The visible front of a benchtop centrifuge holds its control panel toward the user. Datum, in mm: x from the casing's left side, z from the bench, depth forward from the casing's front edge.

- The casing behind is 770 wide, from z 17 to 367.
- Bench depth allows at most 228 forward.
- Panel frame, 302 x 100, glued on from outside: centre x 272, depth 71, z 314, leaning back 42° from vertical. Its 284 x 84 circuit board goes in through the cover.
- Four brackets, 50 high, glued inside the sides: z 110 and 290, depth 2 to 28.
- Two inner tabs rise forward at 28.9° from depth 0, z 20.5; M4 screws from below at x 220/550, 28 up the slope.
- A 4 mm hex key must reach a shaft at (505,284) from the front.
- It covers wiring and must not feed a fire.
- No injection mould for parts over 350 mm.
- 1,200 a year.

At 768 mm wide the cover is more than twice the length allowed for an injection mould. I thermoform it from flame-retardant ABS and rout the openings afterwards. The formed wall is 3 mm.

Its sides draw in by 3° toward the front so that it leaves the form. All outer edges are round, from 9 to 26 mm, because sheet thins most at sharp corners.

The panel sits on a console 456 mm wide that stands 114 mm forward. The console's sloping face is flat for 120 mm between its round edges, which leaves 10 mm above and below the 100 mm frame. The window measures 287 x 87 mm: the board passes with 1.5 mm all round, and the frame keeps a glue land of 7.5 mm at its ends and 6.5 mm along its long edges.

The underside slopes at 28.9° to lie on the two tabs, with a 4.5 mm hole at each. An 8 mm hole guides the hex key. The rear edge stops 0.4 mm short of the casing, so the two do not rub.

The model, in FreeCAD:

```python
"""Front cover."""

import FreeCAD as App
import Part
from FreeCAD import Vector
from math import atan2, cos, degrees, radians, tan

X, Y, Z = Vector(1, 0, 0), Vector(0, 1, 0), Vector(0, 0, 1)
WIDTH = 770
SHELL_T = 3
COVER_DRAFT, COVER_GAP, GLUE_LINE, PANEL_TILT = 3, 0.4, 0.15, 42
BROW, NOSE_Y = (-28, 362), -114
NOSE_Z = BROW[1] + (NOSE_Y - BROW[0]) / tan(radians(PANEL_TILT))
APRON = [(40, -5), (-57, 48.5), (-57, 300), (40, 300)]
BAND = [(40, 367.5), (-24, 361), (-97, 276), (-97, 258), (-40, 198), (40, 198)]
CONSOLE = [(40, 369), BROW, (NOSE_Y, NOSE_Z), (NOSE_Y, 246), (-40, 176), (40, 176)]
CONSOLE_W = 456
CHIN = degrees(atan2(APRON[1][1] - APRON[0][1], APRON[0][0] - APRON[1][0]))  # slope of the cover's underside
CHIN_Z = APRON[0][1] + APRON[0][0] * tan(radians(CHIN)) + SHELL_T / cos(radians(CHIN))
CHIN_TABS = (220, WIDTH - 220)
CHIN_SCREW_OUT = 28
PANEL_X = 272
PANEL_DOWN = 64
CONTROL_BOARD = (284, 84)
PANEL_WINDOW = (CONTROL_BOARD[0] + 3, CONTROL_BOARD[1] + 3)
AXIS = Vector(272, 320, 0)
CRANK_AT = (505, 284)

CHIN_UP = App.Rotation(X, -CHIN).multVec(Z)
CHIN_SCREWS = [Vector(x, 0, CHIN_Z) + X.cross(CHIN_UP) * CHIN_SCREW_OUT for x in CHIN_TABS]
PANEL = (App.Placement(Vector(PANEL_X, *BROW), App.Rotation(X, 90 - PANEL_TILT))
         * App.Placement(Vector(0, -PANEL_DOWN, GLUE_LINE), App.Rotation()))


def outline(points):
    """A closed outline."""
    return Part.Face(Part.makePolygon(points + points[:1]))


def holes(d, starts, way, depth):
    return [Part.makeCylinder(d / 2, depth, p, way) for p in starts]


def cushion(side, width, draft, radius, inset):
    """A side outline, as wide as width at y = 0 and drafted towards -y, with all edges rounded."""
    profile = outline([Vector(-width, y, z) for y, z in side])
    if inset:
        profile = profile.makeOffset2D(-inset, 2)
    half = [(width / 2 - inset - v * tan(radians(draft)), v) for v in (-200, 200)]
    plan = outline([Vector(u, -v, -WIDTH) for u, v in half + [(-u, v) for u, v in half[::-1]]])
    body = profile.extrude(X * (2 * width)).common(plan.extrude(Z * (2 * WIDTH)))
    return body.makeFillet(radius - inset, body.Edges)


def cover_form(inset):
    apron = cushion(APRON, WIDTH - 2, COVER_DRAFT, 26, inset).translated(X * (WIDTH / 2))
    band = cushion(BAND, WIDTH - 2, COVER_DRAFT, 9, inset).translated(X * (WIDTH / 2))
    console = cushion(CONSOLE, CONSOLE_W, COVER_DRAFT, 11, inset).translated(X * AXIS.x)
    return apron.fuse(band).removeSplitter().fuse(console).removeSplitter()


cover = cover_form(0).cut(cover_form(SHELL_T))
cover = cover.common(Part.makeBox(WIDTH, 200, 400, Vector(0, -COVER_GAP - 200, 0)))

window = Part.makeBox(*PANEL_WINDOW, 4 * SHELL_T,
                      Vector(-PANEL_WINDOW[0] / 2, -PANEL_WINDOW[1] / 2, -2 * SHELL_T))
window = window.makeFillet(3.5, [e for e in window.Edges if abs(e.CenterOfMass.z) < 0.01])
cover = cover.cut(window.transformed(PANEL.toMatrix()))

# way in for the emergency release key
for hole in holes(8, [Vector(CRANK_AT[0], 0, CRANK_AT[1])], -Y, -NOSE_Y):
    cover = cover.cut(hole)
for hole in holes(4.5, [p + CHIN_UP for p in CHIN_SCREWS], -CHIN_UP, 2 * SHELL_T):
    cover = cover.cut(hole)

result = cover.removeSplitter()
Part.show(result)
```
